This is the outer shell of a gesturing robot's lower arm, between the elbow and the wrist; one design should serve both arms. Sizes are from the elbow's axis, with the arm hanging. The elbow piece ends 52 mm below it in an outline of 69 mm across the robot by 83 mm, with 27 mm corners, and has a spigot of 61.7 x 75.7 mm that reaches 8 mm further. The wrist piece closes the shell along a flat plane that crosses the arm's middle at 240 mm and is tilted 60 degrees from level, lower on the outer side. The torso's side is 39 mm inward of the arm's middle. A child may pull the hand's tip, 349 mm down, sideways with 100 N. 200 a year.

I print the shell in ASA as an open tube with a 2.5 mm wall. At the top that leaves 62 x 76 mm inside, so the elbow's spigot fits with 0.15 mm of glue all round.

From 67 x 81 mm, 1 mm inside the elbow piece's outline on each side, it swells to 71 x 88 mm like a real forearm. The swelling goes outward: the middle shifts by up to 4 mm, and the inner side never comes nearer to the torso than at the top, where 5.5 mm remain to the 39.

The pull makes 100 x (349 - 52) = 29,700 N mm at the upper end. With a section modulus of about 11,300 mm³ that is 2.6 MPa, which is low even across printed layers.

The lower end is cut along the wrist's plane, and its edges have a 0.9 mm chamfer. Front and back are alike, so the same piece, turned half round, fits the other arm.

The part in build123d (millimetres):

```python
"""Forearm."""

import math
from build123d import *

CUT, KEEP = Mode.SUBTRACT, Mode.INTERSECT
PRINT_WALL, EASED = 2.5, 0.9
FORK_LOW = -52
FOREARM_ROWS = ((FORK_LOW, 0, 67, 81, 27), (-120, 2, 69, 86, 30), (-190, 4, 71, 88, 32), (-260, 3, 69, 81, 31), (-340, 1, 57, 60, 26))  # (z, middle x, width, depth, corner)
CUFF_Z = -240
CUFF_SLANT = 60


def block(x, y, z):
    """The box between three pairs of limits."""
    return Solid.make_box(x[1] - x[0], y[1] - y[0], z[1] - z[0], Plane((x[0], y[0], z[0])))


CUFF_PLANE = Plane((0, 0, CUFF_Z), (0, 1, 0), (math.sin(math.radians(CUFF_SLANT)), 0, math.cos(math.radians(CUFF_SLANT))))


def arm_loft(rows, inset=0, ruled=False):
    with BuildPart() as body:
        for z, x, width, depth, corner in rows:
            with BuildSketch(Plane((x, 0, z))):
                RectangleRounded(width - 2 * inset, depth - 2 * inset, corner - inset)
        loft(ruled=ruled)
    return body.part


def cuff_slab(low, high):
    return CUFF_PLANE * block((-200, 200), (-400, 400), (low, high))


with BuildPart() as forearm:
    add(arm_loft(FOREARM_ROWS))
    add(cuff_slab(0, 300), mode=KEEP)
    add(arm_loft(FOREARM_ROWS, PRINT_WALL), mode=CUT)
    chamfer(forearm.faces().filter_by(CUFF_PLANE).edges(), EASED)

result = forearm.part
```
